In a robot joint, this part holds the gear's fixed toothed ring to the housing and lets the gear's reaction torque be measured. Heights count inward from the housing's seat.
- Housing: bore 120 inward of the seat, mouth 144 outward; eight M5 threads and a 5 mm pin on a 132 circle.
- Output bearing: outer ring 112 across, seated at 0 from outside, twelve M4 screws on a 104 circle. It brings up to 313 Nm of tilt, which must not disturb the reading.
- Gear ring: 110 across, its face at 28.3, twelve M5 screws on a 100 circle, centred closely to the bearing.
- A toothed cup 81 across turns through the middle, in grease. A soft, oil-proof potting is poured over the gauges and into any opening in the wall under them.
- A heat sleeve of 115 bore is bonded on between 3 and 8.
- Torque: 255 Nm lasting, 346 peak, both ways. Strain gauges need at least 0.3 mm/m of shear at the peak.
- 400 a year.

Tilt and torque need separate paths. The bearing sits on an 8 mm front wall that is screwed straight to the housing. Only a thin waist behind it, 91 outside and 85 inside, carries the gear ring.

A plain waist would give 7,860 N over 829 mm², or 9.5 MPa and 0.12 mm/m: too little to read. So 24 radial holes of 8 mm leave beams 3.5 wide and 3 thick. At 346 Nm they see 31 MPa mean shear, 0.39 mm/m. 42CrMo4 takes that with a wide margin against fatigue. The potting fills the holes and keeps the grease from the gauges; it is too soft to take torque from the beams.

The 85 bore clears the cup by 2 all round. The part is turned, and the windows are drilled in an indexing jig. The pilots for bearing and gear ring, 112.01 and 110.01, are ground in one holding, so the gear meshes true to the output. The 7 mm flange takes the M5 screws and a reamed pin hole.

The model, in OpenSCAD:

```openscad
// Large torque sensor.

$fn = 96;

SLIP = 0.05;
BOND = 0.06;
REGISTER = 0.01;
EDGE = 0.5;
CLEAR = 5.5;  // for the M5 mounting screws
LIP_L = 2.5;
WINDOW_D = 8;
SLEEVE_Z = 3;
FILLER_T = 0.5;
GAUGE_AT = 210;

// screws: [thread, screw circle, count]
race = [4, 104, 12];
spline = [5, 100, 12];
mount = [5, 132, 8];
mount_pin_d = 5;

race_d = 112;
outer_w = 18;
inner_w = 22.5;
flange_d = 143;
flange_t = 7;
body_d = 120;
wall_t = 8;
waist = [91, 85];
ring_t = 8;
windows = 24;
cup_l = 23.8;
spline_d = 110;

case_d = spline_d + 4;
sleeve_bore = max(case_d + 2 * FILLER_T, race_d + 3);

// From the seat, where the sensor's flange meets the casting
rear = inner_w + cup_l - outer_w;
waist_to = rear - ring_t;
window_z = wall_t + WINDOW_D / 2 + 1;

eps = 1;

// A stepped round piece: [diameter, z where it ends] outside and inside
outer = [
    [flange_d, 0],
    [body_d - SLIP, SLEEVE_Z],
    [sleeve_bore - BOND, wall_t],
    [waist[0], waist_to],
    [case_d, rear + LIP_L]
];
inner = [
    [race_d + REGISTER, 0],
    [waist[1], rear],
    [spline_d + REGISTER, rear + LIP_L]
];

// The chamfer of step k towards its neighbour n: only a standing edge has one
function chamfer(steps, k, n, way) =
    n < 0 || n >= len(steps) ? EDGE
    : max(0, min(EDGE, way * (steps[k][0] - steps[n][0]) / 2));

// [radius, z] along the outside (way 1) or the bore (-1), with each standing edge chamfered
function contour(steps, start, way) = [
    for (k = [0 : len(steps) - 1])
        let (
            r = steps[k][0] / 2,
            z0 = k == 0 ? start : steps[k - 1][1],
            z1 = steps[k][1],
            a = chamfer(steps, k, k - 1, way),
            b = chamfer(steps, k, k + 1, way)
        )
        each concat(
            a > 0 ? [[r - way * a, z0]] : [],
            [[r, z0 + a], [r, z1 - b]],
            b > 0 ? [[r - way * b, z1]] : []
        )
];

function reversed(points) = [for (i = [len(points) - 1 : -1 : 0]) points[i]];

module body() {
    rotate_extrude($fn = 360)
        polygon(concat(contour(outer, -flange_t, 1), reversed(contour(inner, -flange_t, -1))));
}

// Through holes on a screw circle, in a wall that begins at z
module holes(pcd, count, d, z, depth, clock = 0) {
    for (k = [0 : count - 1])
        rotate([0, 0, clock + k * 360 / count])
            translate([pcd / 2, 0, z - eps])
                cylinder(d = d, h = depth + 2 * eps);
}

module window_holes() {
    depth = (waist[0] - waist[1]) / 2 + 0.5;
    for (k = [0 : windows - 1])
        rotate([0, 0, GAUGE_AT + (k + 0.5) * 360 / windows])
            translate([waist[0] / 2 - depth - eps, 0, window_z])
                rotate([0, 90, 0])
                    cylinder(d = WINDOW_D, h = depth + 2 * eps);
}

// The front wall bears the roller bearing, and the beams of the waist bear the gear's reaction.
difference() {
    body();

    // mounting screws
    holes(mount[1], mount[2], CLEAR, -flange_t, flange_t);

    // clocking pin
    holes(mount[1], 1, mount_pin_d, -flange_t, flange_t, 180 / mount[2]);

    // bearing threads
    holes(race[1], race[2], race[0], 0, wall_t);

    // gear ring threads
    holes(spline[1], spline[2], spline[0], waist_to, ring_t, 15);

    window_holes();
}
```
